- A stopper that the fitter moves between two holes to change an air valve's function; one per valve, 2,000 a year.
- Datum: the valve body's flat face.
- Either hole: 6 mm in diameter with a 0.3 mm chamfer; the shallower one is 4 deep.
- O-ring: 4.2 x 1.
- Opposite lies a plate with a pocket 7 deep at each right position. If the valve is turned upside down, the plug faces a 5.5 deep pocket or plain metal, and must keep the valve from seating.
- Up to 10 bar from either side.
- It must stay in its hole while the valve is off the plate, and come out without special tools.
- Filtered air, -20 to +50 °C.

Length makes this plug a key as well as a stopper. Its head stands 6.8 out: 0.2 short of the right pockets' floor, 1.3 too long for the shallow one.

The nose is 5.9 in diameter and 3.7 long. Its groove floor is 4.4, so the O-ring fills a 0.8 gap with a 1 cord, a 20% squeeze. That seals, and it also holds the plug while the valve is handled.

Pressure from the valve pushes with π/4 × 6² × 1 = 28 N, and the plate catches the head after 0.2. Pressure from the plate's side presses the 6.8 head onto the hole's 6.6 chamfered mouth. That shoulder is narrow, but if it gave way in the shallower hole, the nose would bottom after 0.3.

A waist in the head, 3 long and 4.8 in diameter, gives pliers a hold.

I turn it from acetal rod: it won't scratch the bore, and no parting line crosses the seal's groove.

The part in CadQuery (millimetres):

```python
"""Conversion plug. Shuts the rebreather for 5/2, or the left outlet for 3/2; its O-ring holds it in either. z = 0 is the body's face."""

import cadquery as cq

LEAD_IN = 0.3  # chamfer that a seal or a sliding piece passes
WELL_DEPTH = 7
PLUG_D, PLUG_HEAD, PLUG_NOSE_D, PLUG_NOSE = 6.8, WELL_DEPTH - 0.2, 5.9, 3.7
PLUG_GROOVE_D, PLUG_GROOVE, PLUG_WAIST_D, PLUG_WAIST = 4.4, (-2.6, -1.2), 4.8, (2, 5)


def groove(d, low, high, outside):
    """The (radius, height) points of a groove."""
    return [(outside / 2, low), (d / 2, low), (d / 2, high), (outside / 2, high)]


r, nose = PLUG_D / 2, PLUG_NOSE_D / 2
plug = (
    cq.Workplane("XZ")
    .polyline([(0, -PLUG_NOSE), (nose - LEAD_IN, -PLUG_NOSE), (nose, LEAD_IN - PLUG_NOSE), *groove(PLUG_GROOVE_D, *PLUG_GROOVE, PLUG_NOSE_D),
               (nose, 0), (r, 0), *groove(PLUG_WAIST_D, *PLUG_WAIST, PLUG_D), (r, PLUG_HEAD), (0, PLUG_HEAD)])
    .close()
    .revolve(360, (0, 0, 0), (0, 1, 0))
)

result = plug
```
